Design the plate that closes a slide's free end and steadies the tail of its ball screw. Quantity: 1,000 a year. Measure heights from the body's underside and depths from its end face.

The screw runs at x 0, z 52. Its 10 x 26 x 8 bearing sits at depth 1 to 9, held on the journal by a circlip; the journal ends at depth 12. Warming moves it about 0.12 mm lengthwise, and it may lie 0.2 mm off nominal sideways. The plate must take both without loading it.

The body is 80 wide, with M5 threads at x ±8.5, z 6 and x ±35, z 70. A 4 mm dowel at x −17, z 5 and 3 mm dowels at x ±23.5, z 72 stand out 5 and 4. The 3 mm dowels sit in the body's two top profiles, which have play on its base and can follow the plate until the M5 screws are tight. Side slots at z 52, 4.5 deep, end here and must still accept 5.5 mm square nuts. A strip, 47 wide, ends at z 76.5 under a 42 x 11 x 3 clamp, M4 at x ±11.5, depth 5.5. A rubber stop needs M4 at x ±20, z 44. Keep dust out, and stay clear of the bed below.

The bearing must slide lengthwise but not rattle, which calls for an accurate bore: 26 H7, milled in 6061-T6 together with the dowel slots. The seat is 10.5 mm deep, so the bearing has 1.5 mm free behind it, far more than the 0.12 mm of growth. A 20 mm relief, 14 mm deep, clears circlip and journal. The plate is 20 mm thick, so the bore stays blind and dust-tight.

Sideways, the screw decides. The M5 screws pass through 5.8 mm holes, and the 4 mm dowel stands in an upright slot that only stops the plate from turning. The upper dowels stand in level slots, which bring the loose top profiles to the plate's height and leave the plate free to follow the screw.

At each side a notch, 7 mm high and 6.5 mm deep, lets square nuts into the body's slots with the plate in place. The strip and clamp enter a mouth 51 x 3.6 mm. The lower edge ends 0.4 mm above the body's underside. Black anodising finishes it, with the bearing's bore plugged: a layer of 0.01 mm would narrow the bore by about as much, half of H7's 0.021 mm, and could grip the bearing.

CAD program (build123d, mm):

```python
"""End plate.

z = 0 is the inner face, against the body's end, and z is the depth from it; y is the height above the body's underside.
x runs against the body's x: the dowel at x -17 on the body has its slot at x 17 here.
"""

from math import radians, tan
from build123d import *

PITCH = {3: 0.5, 4: 0.7, 5: 0.8, 6: 1.0}
CLEAR = {3: 3.4, 4: 4.5, 5: 5.5}
COUNTERBORE = {3: (6, 3.5), 4: (7.5, 4), 5: (9.5, 5.5)}  # diameter, depth
DRILL_POINT = 140
LEAD_IN, PIN_LEAD_IN = 0.5, 0.3
REAM_STOCK = 0.2
REAM_ROOM = 1
DOWEL_D = 4
DOWEL_SLOT = 0.8
AXIS_Z = 52
BODY_W = 80
T_DEPTH = 4.5
LOW_PORT = (8.5, 6)  # M5 screw port
HIGH_PORT = (35, 70)
BASE_DOWEL = (-17, 5)  # on the body; clocks the plate about the screw
LIP_PIN = (23.5, 72)
LIP_PIN_D = 3
STRIP_Z = 76.5
PLATE_W, PLATE_H, PLATE_CORNER = 82, 83, 1
PLATE_LIFT = 0.4  # the lower edge stops short of the underside, so that only the base bears on the host
END_T = 20
PLATE_SCREWS = [(side * x, z) for x, z in (LOW_PORT, HIGH_PORT) for side in (-1, 1)]
PLATE_HOLE = 5.8  # ISO 273 coarse: lets the screw's journal centre the plate
DOWEL_DEPTH, LIP_PIN_DEPTH = 6, 5
END_DOWEL = (-BASE_DOWEL[0], BASE_DOWEL[1])
LIP_PINS = [(side * LIP_PIN[0], LIP_PIN[1]) for side in (1, -1)]
MOUTH_W, MOUTH_H, MOUTH_DEPTH = 51, 3.6, 12.5  # the slot for strip and clamp
CLAMP_L = 11
CLAMP_T = 3
CLAMP_XS, CLAMP_IN, CLAMP_HEAD_HOLE, CLAMP_THREAD = (-11.5, 11.5), CLAMP_L / 2, 8.2, 10.5
NOTCH_W, NOTCH_DEPTH, NOTCH_R = 7, 6.5, 2  # lets the square nuts into the T-slot
M4_THREAD = 9.5
FLOAT_OD = 26
FLOAT_SEAT = 10.5
FLOAT_RELIEF_D = 20
FLOAT_RELIEF = 14
FIT = 0.04
BUMPER_SCREWS = [(-20, -8), (20, -8)]  # from the screw axis
DOWN = (Align.CENTER, Align.CENTER, Align.MAX)
CUT = Mode.SUBTRACT


def on_top(z, points):
    return Locations(*[Pos(x, y, z) for x, y in points])


def on_bottom(z, points):
    return Locations(*[Pos(x, y, z) * Rot(180, 0, 0) for x, y in points])


def on_end(y, way, points):
    """Places (x, z) on a face that looks along y, the way given."""
    return Locations(*[Pos(x, y, z) * Rot(-90 * way, 0, 0) for x, z in points])


def about_axis(points, height=AXIS_Z):
    return [(x, height + z) for x, z in points]


def point_length(d):
    return d / 2 / tan(radians(DRILL_POINT / 2))


def core_depth(d, thread):
    return thread + 3 * PITCH[d]


def bored(d, depth, lead_in=0):
    Cylinder(d / 2, depth, align=DOWN, mode=CUT)
    if lead_in:
        Cone(d / 2, d / 2 + lead_in, lead_in, align=DOWN, mode=CUT)


def drilled(d, depth):
    bored(d, depth)
    with Locations((0, 0, -depth)):
        Cone(0, d / 2, point_length(d), align=DOWN, mode=CUT)


def tapped(d, thread, core=None, lead_in=0):
    drilled(d - PITCH[d], core or core_depth(d, thread))
    bored(d, thread, lead_in)


def reamed(d, depth, tight=0):
    drilled(d - REAM_STOCK, depth + REAM_ROOM)
    bored(d - tight, depth, PIN_LEAD_IN)


def counterbored(d, through, hole=None):
    bored(hole or CLEAR[d], through)
    bored(*COUNTERBORE[d])


def dowel_slot(d, depth, angle):
    """A reamed hole, drawn out at that angle so that it holds its dowel one way only."""
    reamed(d, depth)
    Box(DOWEL_SLOT, d + FIT, depth, rotation=(0, 0, angle), align=DOWN, mode=CUT)
    with PolarLocations(DOWEL_SLOT / 2, 2, angle):
        bored(d + FIT, depth)


def plate_outline():
    with BuildSketch() as outline:
        with Locations((0, PLATE_LIFT)):
            Rectangle(PLATE_W, PLATE_H - PLATE_LIFT, align=(Align.CENTER, Align.MIN))
        chamfer(outline.vertices().group_by(Axis.Y)[-1], PLATE_CORNER)
    return outline.sketch


def plate_blank(thickness, dowel):
    """The plate before its bearing seat and nut notches: screws and dowels to the body, the strip's mouth, the bumper's threads."""
    with BuildPart() as plate:
        extrude(plate_outline(), thickness)
        with BuildSketch():
            with Locations((0, STRIP_Z + MOUTH_H / 2)):
                SlotOverall(MOUTH_W, MOUTH_H)
        extrude(amount=MOUTH_DEPTH, mode=CUT)
        clamp_screws = [(x, CLAMP_IN) for x in CLAMP_XS]
        with on_end(PLATE_H, 1, clamp_screws):
            bored(CLAMP_HEAD_HOLE, PLATE_H - STRIP_Z - CLAMP_T)
        with on_end(STRIP_Z, 1, clamp_screws):
            tapped(4, CLAMP_THREAD)
        with on_top(thickness, PLATE_SCREWS):
            counterbored(5, thickness, PLATE_HOLE)
        with on_bottom(0, [dowel]):
            dowel_slot(DOWEL_D, DOWEL_DEPTH, 90)
        with on_bottom(0, LIP_PINS):
            dowel_slot(LIP_PIN_D, LIP_PIN_DEPTH, 0)
        with on_bottom(0, about_axis(BUMPER_SCREWS)):
            tapped(4, M4_THREAD)
    return plate.part


with BuildPart() as plate:
    add(plate_blank(END_T, END_DOWEL))
    with on_bottom(0, [(0, AXIS_Z)]):
        bored(FLOAT_OD, FLOAT_SEAT, LEAD_IN)  # H7 seat in which the 6000 bearing floats
        bored(FLOAT_RELIEF_D, FLOAT_RELIEF)
    with BuildSketch():
        with Locations((-BODY_W / 2, AXIS_Z), (BODY_W / 2, AXIS_Z)):
            RectangleRounded(2 * T_DEPTH, NOTCH_W, NOTCH_R)
    extrude(amount=NOTCH_DEPTH, mode=CUT)

result = plate.part
```
